- First-stage cylinder and front bearing of an oil-sealed vacuum pump; 3,000 a year.
- Datum: shaft axis, front face x = 0; motor toward +x. Seen from there, y right, z up.
- Iron rotor, 1,440 rpm anticlockwise: 63.9 × 79.92 mm, behind x = -20; journal 29.95; two vanes. Nearly 240 cm³ a turn.
- Shaft seal 30 × 40 × 7 between chamber and bearing.
- Adaptor, x = 0: M8 at (±52, -52), (-14, 64); suction 22 mm at (-38, 52). Its O-rings seal on this face: 83.5 mm mean round the shaft, 31 mm round the suction.
- Oil pump, x = 0, radius 31: M5 at 90, 210, 330° clockwise from top; 4 mm pins at 60, 240°. Ports (0, -19), (-3, 19).
- Second stage, x = -100: M8 at (±30, 46.5), (±30, -62.5); 6 mm dowels (±45, -8); gas (23.4, 28.1); oil (4, 37); O-ring 103.5 mm mean.
- On top: two 15 mm valve pads, kept under oil spilled by a distributor at x = -17.5, y = -2.
- Also on top, as (x, y): distributor, M4 on its axis, 4 mm pin (-22.5, 11), oil to it (-7, -3) and back (-23.5, 4); baffle that bears the pads' springs, M5 at (-46, -4), (-72, -4).
- Below: 15 mm strainer, x = -9.5.
- Vacuum inside, 0.5 bar gauge outside; warms 45 K.

Everything here hangs on small gaps round an iron rotor. The stator is therefore grey iron too: over 80 mm and 45 K, aluminium would grow 0.043 mm more and open the 0.08 mm end float by half. Sand casting gives the block; chamber, bearing and joint faces are then machined.

The chamber is 80 mm across and 80 deep, its axis 8 mm below the shaft. At the top the rotor passes at 40 - 8 - 31.95 = 0.05 mm, a gap that oil can seal.

Round the chamber's lower half the wall is about 18 mm at its thinnest. Pressure needs little of that, but the rear face must hold the dowels and, outside them, the O-ring's groove.

The 20 mm front wall takes the seal in a seat 7.3 mm deep and leaves 12.7 mm of plain bearing, outside the vacuum.

Suction runs along a drilled gallery and down two 14.5 mm ports, plugged on top. The pads sit in wells 12 mm deep, joined by a gutter that carries the spilled oil on.

CAD program (build123d, mm):

```python
"""HV stator."""

import math
from typing import NamedTuple
from build123d import *

INCH = 25.4
SAND_STOCK = 2.5
SAND_DRAFT = 1.2
GROOVE_W, GROOVE_H = 5 / 32 * INCH, 2.3  # face groove for a cord of 3
DOWEL_D = 6


def polar(r, angle, z=0):
    """(y, z) at an angle from the top toward +y."""
    return r * math.sin(math.radians(angle)), z + r * math.cos(math.radians(angle))


HV_BORE = 80
HV_L = 80
HV_E = 8
HV_WALL = 20
HV_TOP = 72
HV_END = -HV_WALL - HV_L
STATOR_R = 60
EAR_T = 14
JOURNAL = 30
INNER_SEAL_D = 40
SEAL_W = 7
INNER_SEAL_LEAD = 0.4
INNER_SEAL_X = -HV_WALL + SEAL_W + 0.3  # its seat in the HV chamber's floor: front bearing and oil pump lie outside the vacuum
TIES = [(y, z - HV_E) for y in (-30, 30) for z in (-54.5, 54.5)]
EARS, TOP_SCREW = [(-52, -52), (52, -52)], (-14, 64)
STATOR_DOWELS = [(y, -HV_E) for y in (-45, 45)]
STATOR_SEAL_D = 103.5
SUCTION, SUCTION_D, SUCTION_PORTS = (-38, 52), 22, [(x, -30) for x in (-42, -66)]
TRANSFER_R = 43
TRANSFER_ANGLE = 33
TRANSFER = polar(TRANSFER_R, TRANSFER_ANGLE, -HV_E)
HV_VALVES = [(-46, 18), (-72, 18)]
WELL_D = 20
WELL_DEEP = 12
BAFFLE_FOOT = 22
HV_BAFFLE_SCREWS = [(x, y - BAFFLE_FOOT) for x, y in HV_VALVES]
HOUSING_SCREWS, HOUSING_PINS = [polar(31, a) for a in (90, 210, 330)], [polar(31, a) for a in (60, 240)]  # together they fit one way only
OIL_X, OIL_IN, OIL_OUT, SEAL_DRAIN, OIL_FEED_X, OIL_GALLERY = -7, (0, -19), (-3, 19), (0, -18), -23.5, (4, 37)
STRAINER_X, STRAINER_Z = -9.5, -65
DISTRIBUTOR, DISTRIBUTOR_PIN = (-17.5, -2), (-5, 13)  # the pin from the distributor's axis
GUTTER_Y, GUTTER_W, GUTTER_H = HV_VALVES[0][1], INCH / 4, 3  # leads the distributor's spill through both valve wells and on to the second stage
HV_GUTTER = [HV_VALVES[0], (HV_END - 2, GUTTER_Y)]
PIN_D = 4
PIN_L = 10
PX = (1, 0, 0)
NX = (-1, 0, 0)
PZ = (0, 0, 1)
NZ = (0, 0, -1)
LEAD_SLOPE = math.tan(math.radians(30))


class Holes(NamedTuple):
    """Like holes: drill (pointed), flat (flat floor), ream, or tap (d and pitch of the thread). lead: width of a 30 degree lead-in for a seal."""
    name: str
    kind: str
    way: tuple
    places: list
    d: float
    depth: float
    pitch: float = 0
    lead: float = 0

    @property
    def pilot(self):
        """Diameter and full depth of the drill that goes first."""
        if self.kind == "tap":
            return round(self.d - self.pitch, 1) if self.d < 14 else round(2 * (self.d - self.pitch)) / 2, self.depth + 2 * self.pitch
        return (self.d - (0.2 if self.d < 13 else 0.5), self.depth + 1) if self.kind == "ream" else (self.d, self.depth)

    @property
    def point(self):
        """Height of that drill's tip."""
        return 0.3 * self.pilot[0] if self.kind in ("drill", "tap") and self.pilot[0] <= 25 else 0


def at_x(x, places):
    return [(x, y, z) for y, z in places]


def at_z(z, places):
    return [(x, y, z) for x, y in places]


def drill(table):
    """Cuts a table of holes in the part being built."""
    for holes in table:
        (pilot, deep), r = holes.pilot, holes.d / 2
        step = [(r, holes.depth), (pilot / 2, holes.depth)] if pilot < holes.d else []
        mouth = [(r + holes.lead, 0), (r, holes.lead / LEAD_SLOPE)] if holes.lead else [(r, 0)]
        tool = turned([(0, 0), *mouth, *step, (pilot / 2, deep), (0, deep + holes.point)])
        add([Plane(place, z_dir=holes.way) * tool for place in holes.places], mode=Mode.SUBTRACT)


def prism(outline, start, end, taper=0, plane=Plane.YZ):
    """An outline drawn out along the plane's normal, narrowing toward its end."""
    with BuildPart() as body:
        with BuildSketch():
            add(outline)
        extrude(amount=end - start)
    solids = body.solids()
    if taper:
        solids = [s.draft([f for f in s.faces() if abs(f.normal_at().Z) < 0.5], Plane.XY, math.copysign(taper, end - start)) for s in solids]
    return plane.offset(start) * Part(solids)


def turned(profile, plane=Plane.XY):
    """A profile of (radius, height) revolved about the plane's normal."""
    with BuildPart() as body:
        with BuildSketch(Plane.XZ):
            with BuildLine():
                Polyline(*profile, close=True)
            make_face()
        revolve(axis=Axis.Z)
    return plane * body.part


def disc(d, *places, bore=0):
    with BuildSketch() as sketch:
        with Locations(*places or [(0, 0)]):
            Circle(d / 2)
            if bore:
                Circle(bore / 2, mode=Mode.SUBTRACT)
    return sketch.sketch


def panel(u0, u1, v0, v1, r=0):
    with BuildSketch() as sketch:
        with Locations(((u0 + u1) / 2, (v0 + v1) / 2)):
            RectangleRounded(abs(u1 - u0), abs(v1 - v0), r) if r else Rectangle(abs(u1 - u0), abs(v1 - v0))
    return sketch.sketch


def track(points, width):
    """What a cutter of that width sweeps along the points."""
    with BuildSketch() as sketch:
        for a, b in zip(points, points[1:]):
            a, b = Vector(a), Vector(b)
            with Locations((a + b) / 2):
                SlotCenterToCenter((b - a).length, width, rotation=math.degrees(math.atan2(b.Y - a.Y, b.X - a.X)))
    return sketch.sketch


def blended(radius, *shapes, less=()):
    """Outlines merged into one, with every sharp corner rounded."""
    with BuildSketch() as sketch:
        for shape in shapes:
            add(shape)
        for shape in less:
            add(shape, mode=Mode.SUBTRACT)
        edges = sketch.face().outer_wire().order_edges()
        corners = [a @ 1 for a, b in zip(edges, [*edges[1:], edges[0]]) if (a % 1).get_angle(b % 0) > 3]
        fillet([v for v in sketch.vertices() if any((Vector(v) - c).length < 0.01 for c in corners)], radius)
    return sketch.sketch


def groove(x, way, d, place, width=GROOVE_W, deep=GROOVE_H):
    return prism(disc(d + width, place, bore=d - width), x, x + way * deep)


def trim(x0, x1, z0=-200, z1=200):
    """Faces the casting being built to these planes."""
    add(prism(panel(-200, 200, z0, z1), x0, x1), mode=Mode.INTERSECT)


def stator_outline(r, y0, top, *more):
    return blended(4, disc(2 * r, (0, -HV_E)), disc(21, *[t for t in TIES if t[1] < 0]), panel(y0, 40, 0, top), *more)


def cored_chamber(d, drop, mouth, floor):
    with BuildPart() as core:
        add(prism(disc(d, (0, -drop)), mouth - SAND_STOCK, floor - SAND_STOCK, 1.5))
        fillet(core.edges().sort_by(Axis.X)[-1], 3)
    return core.part


HV_HOLES = [
    Holes("tie screws", "tap", PX, at_x(HV_END, TIES), 8, 17, 1.25),
    Holes("port to the LV stage", "drill", PX, at_x(HV_END, [TRANSFER]), 9, 16),
    Holes("top screw", "drill", PX, at_x(HV_END, [TOP_SCREW]), 9, 55),
    Holes("ear screw seats", "flat", PX, at_x(-EAR_T - 2, EARS), 14, 2),
    Holes("top screw", "drill", NX, at_x(0, [TOP_SCREW]), 9, 50),
    Holes("ear screws", "drill", NX, at_x(0, EARS), 9, EAR_T + 3),
    Holes("suction gallery", "drill", NX, at_x(0, [SUCTION]), SUCTION_D, 70),
    Holes("oil pump screws", "tap", NX, at_x(0, HOUSING_SCREWS), 5, 10, 0.8),
    Holes("oil pump pins", "ream", NX, at_x(0, HOUSING_PINS), PIN_D, PIN_L / 2),
    Holes("oil pump ports", "drill", NX, at_x(0, [OIL_IN, OIL_OUT]), 5, -OIL_X),
    Holes("suction ports", "drill", NZ, at_z(HV_TOP, SUCTION_PORTS), 14.5, HV_TOP - 10),
    Holes("suction port plugs", "tap", NZ, at_z(HV_TOP, SUCTION_PORTS), 16, 18, 1.5),
    Holes("valve wells", "flat", NZ, at_z(HV_TOP, HV_VALVES), WELL_D, WELL_DEEP),
    Holes("valve ports", "drill", NZ, at_z(HV_TOP, HV_VALVES), 10, HV_TOP - 22),
    Holes("baffle screws", "tap", NZ, at_z(HV_TOP, HV_BAFFLE_SCREWS), 5, 10, 0.8),
    Holes("strainer seat", "ream", PZ, [(STRAINER_X, 0, STRAINER_Z - 5)], 15, 8),
    Holes("oil from the sump", "drill", PZ, [(OIL_X, 0, STRAINER_Z)], 6.5, OIL_IN[1] - STRAINER_Z + 1)]
HV_DOWELS = Holes("dowels", "ream", PX, at_x(HV_END, STATOR_DOWELS), DOWEL_D, 10)
DISTRIBUTOR_PIN_FOOT = (DISTRIBUTOR[0] + DISTRIBUTOR_PIN[0], DISTRIBUTOR[1] + DISTRIBUTOR_PIN[1], HV_TOP - 7.5)
HV_OIL_HOLES = [
    Holes("oil to the front bearing and distributor", "drill", NZ, [(OIL_X, OIL_OUT[0], HV_TOP)], 6.5, HV_TOP - 12),
    Holes("oil to the gallery", "drill", NZ, [(OIL_FEED_X, OIL_GALLERY[0], HV_TOP)], 5, HV_TOP - OIL_GALLERY[1]),
    Holes("distributor pin", "ream", NZ, [(*DISTRIBUTOR_PIN_FOOT[:2], HV_TOP)], PIN_D, HV_TOP - DISTRIBUTOR_PIN_FOOT[2]),
    Holes("distributor screw", "tap", NZ, at_z(HV_TOP, [DISTRIBUTOR]), 4, 12, 0.7)]
HV_DRAIN = Holes("from the inner seal to the oil pump's intake", "drill", NX, at_x(0, [SEAL_DRAIN]), 2.5, 0.3 - INNER_SEAL_X)
HV_GALLERY = Holes("oil to the middle bearing", "drill", PX, at_x(HV_END, [OIL_GALLERY]), 5, OIL_FEED_X - HV_END)


def hv_stator_casting():
    with BuildPart() as stator:
        add(prism(stator_outline(STATOR_R, -59, HV_TOP + 4), SAND_STOCK, HV_END - SAND_STOCK, SAND_DRAFT))
        for y, z in EARS:
            add(prism(track([(y, z), (y * 0.7, z * 0.7)], 21), SAND_STOCK, -EAR_T - 2, 2))
        add(cored_chamber(HV_BORE - 4, HV_E, HV_END, -HV_WALL), mode=Mode.SUBTRACT)
        add(prism(disc(JOURNAL - 5), -HV_WALL - SAND_STOCK, SAND_STOCK, 2), mode=Mode.SUBTRACT)
    return stator.part


with BuildPart() as stator:
    add(hv_stator_casting())
    trim(HV_END, 0, z1=HV_TOP)
    add(prism(disc(HV_BORE, (0, -HV_E)), HV_END, -HV_WALL), mode=Mode.SUBTRACT)
    add(prism(disc(JOURNAL), -HV_WALL, 0), mode=Mode.SUBTRACT)
    drill([Holes("seal seat", "flat", PX, [(-HV_WALL, 0, 0)], INNER_SEAL_D, INNER_SEAL_X + HV_WALL, lead=INNER_SEAL_LEAD)])
    add(groove(HV_END, 1, STATOR_SEAL_D, (0, -HV_E)), mode=Mode.SUBTRACT)
    add(prism(track(HV_GUTTER, GUTTER_W), HV_TOP, HV_TOP - GUTTER_H, plane=Plane.XY), mode=Mode.SUBTRACT)
    drill([*HV_HOLES, HV_DOWELS, *HV_OIL_HOLES, HV_DRAIN, HV_GALLERY])

result = stator.part
```
